This deck carries everything on a 1.3 kg indoor robot; five are needed a year. From its middle, front at −x, M3 screws (x, y in mm) hold the wheel brackets at −86, −58, 44 and 72, ±70; sensor bracket −111, ±9; arm base −85.3, ±25.4 and 12.5, ±39.5; battery 63 and 103, ±35; fuse 28, 51; and open circuit boards at 77.5 and 114.5, −40.5 and −3.5; 98.5, 46; 113.5, 16; 11, −71; 49, −48; 89, −48; 89, −71.5; 85.8, 16; 37.6, 17.3; 80.7, 68.1; 39, 3; 24, −27. Grommets for 12 mm holes in 3 mm panels sit at −6, ±57 and 29, 26; a rocker switch for a 19.2 × 13 mm cut-out at 104, 64. The tyres' inner faces are at y = ±80, and the arm applies 0.6 N·m.

The plate is mostly a hole pattern, so I cut it from flat sheet by laser: all 34 screw holes, three grommet holes and the switch opening come out in one set-up, with no tooling for five a year. Black cast acrylic also insulates beneath the open boards.

Grommets and switch are made for a 3 mm panel, which sets the thickness. It is strong enough: across the two 12 mm holes at x = −6, 131 mm of width remains, and 0.6 N·m gives 0.6 / (131 × 3² / 6 mm³) = 3 MPa.

The width of 155 mm leaves 2.5 mm to each tyre and 5.8 mm of material outside the wheel brackets' holes. The length of 240 mm puts 7.3 mm of material ahead of the sensor bracket's holes. Screw holes are 3.4 mm, so that the many bought boards and brackets find their places. Thread-locker must stay off the acrylic.

The part in CadQuery (millimetres):

```python
"""Chassis plate."""

import math
import cadquery as cq

M3_CLEAR = 3.4
PLATE_L, PLATE_W, PLATE_T, PLATE_R = 240, 155, 3, 1.5
FRONT_AXLE = -72
WHEELBASE = 130
AXLES = (FRONT_AXLE, FRONT_AXLE + WHEELBASE)
GROMMET_HOLE = 12
GROMMET_SPOTS = [(-6, -57), (-6, 57), (29, 26)]  # left motors, right motors, battery and line sensors
BRACKET_PITCH, BRACKET_SCREW_Y = 28, 70
SENSOR_X, SENSOR_SCREW_Y = -111, 9
PACK_X = 83
TRAY_SCREWS = [(x, y) for x in (-20, 20) for y in (-35, 35)]
UNO_AT = (88.3, 2)
UNO_HOLES = [(14, 2.5), (15.3, 50.7), (66.1, 7.6)]
DRIVER_AT = (96, -22)
DRIVER_HOLES = [(x, y) for x in (-18.5, 18.5) for y in (-18.5, 18.5)]
CONVERTER_AT = (106, 31)
CONVERTER_HOLES = [(-7.5, 15), (7.5, -15)]
WHEEL_CONVERTER_AT = (31.5, -12)  # the same module again, under the plate
MARKER_AT = (11, -82)
MARKER_HOLES = [(0, 11)]
SWITCH_AT = (104, 64)
SWITCH_CUT = (19.2, 13)
FUSE_AT = (28, 66)
FUSE_EAR = (15, 1.6)
SERVO_BOARD_AT = (69, -61)
SERVO_BOARD_HOLES = [(-20, 13), (20, 13), (20, -10.5)]
BASE_X = -55
BASE_R = 47
BASE_BACK = 75
POST_R = 39.5
POST_ANGLE = 40
POST_X, POST_Y = POST_R * math.cos(math.radians(POST_ANGLE)), POST_R * math.sin(math.radians(POST_ANGLE))
BASE_POSTS = [(x, s * y) for s in (-1, 1) for x, y in ((-POST_X, POST_Y), (BASE_BACK - BASE_R + POST_R, POST_R))]
DECK_SPOTS = [
    (at[0] + x, at[1] + y)
    for at, holes in ((DRIVER_AT, DRIVER_HOLES), (CONVERTER_AT, CONVERTER_HOLES), (MARKER_AT, MARKER_HOLES))
    for x, y in holes
]
SERVO_SPOTS = [(SERVO_BOARD_AT[0] + x, SERVO_BOARD_AT[1] + y) for x, y in SERVO_BOARD_HOLES]
UNO_SPOTS = [(UNO_AT[0] - y, UNO_AT[1] + x) for x, y in UNO_HOLES]  # turned a quarter
UNDER_SPOTS = [(WHEEL_CONVERTER_AT[0] - x, WHEEL_CONVERTER_AT[1] + y) for x, y in CONVERTER_HOLES]  # upside down
BOARD_SPOTS = DECK_SPOTS + SERVO_SPOTS + UNO_SPOTS + UNDER_SPOTS
BRACKET_SPOTS = [(x + dx, s * BRACKET_SCREW_Y) for x in AXLES for s in (-1, 1) for dx in (-BRACKET_PITCH / 2, BRACKET_PITCH / 2)]
SENSOR_SPOTS = [(SENSOR_X, s * SENSOR_SCREW_Y) for s in (-1, 1)]
BASE_SPOTS = [(BASE_X + x, y) for x, y in BASE_POSTS]
TRAY_SPOTS = [(PACK_X + x, y) for x, y in TRAY_SCREWS]
FUSE_SPOT = (FUSE_AT[0], FUSE_AT[1] - FUSE_EAR[0])

plate = (
    cq.Workplane("XY")
    .box(PLATE_L, PLATE_W, PLATE_T, centered=(True, True, False))
    .edges("|Z")
    .fillet(PLATE_R)
    .faces(">Z")
    .workplane(origin=(0, 0, PLATE_T))
    .pushPoints([*BRACKET_SPOTS, *SENSOR_SPOTS, *BASE_SPOTS, *TRAY_SPOTS, *BOARD_SPOTS, FUSE_SPOT])
    .hole(M3_CLEAR)
    .pushPoints(GROMMET_SPOTS)
    .hole(GROMMET_HOLE)
    .pushPoints([SWITCH_AT])
    .rect(*SWITCH_CUT)
    .cutThruAll()
)

result = plate
```
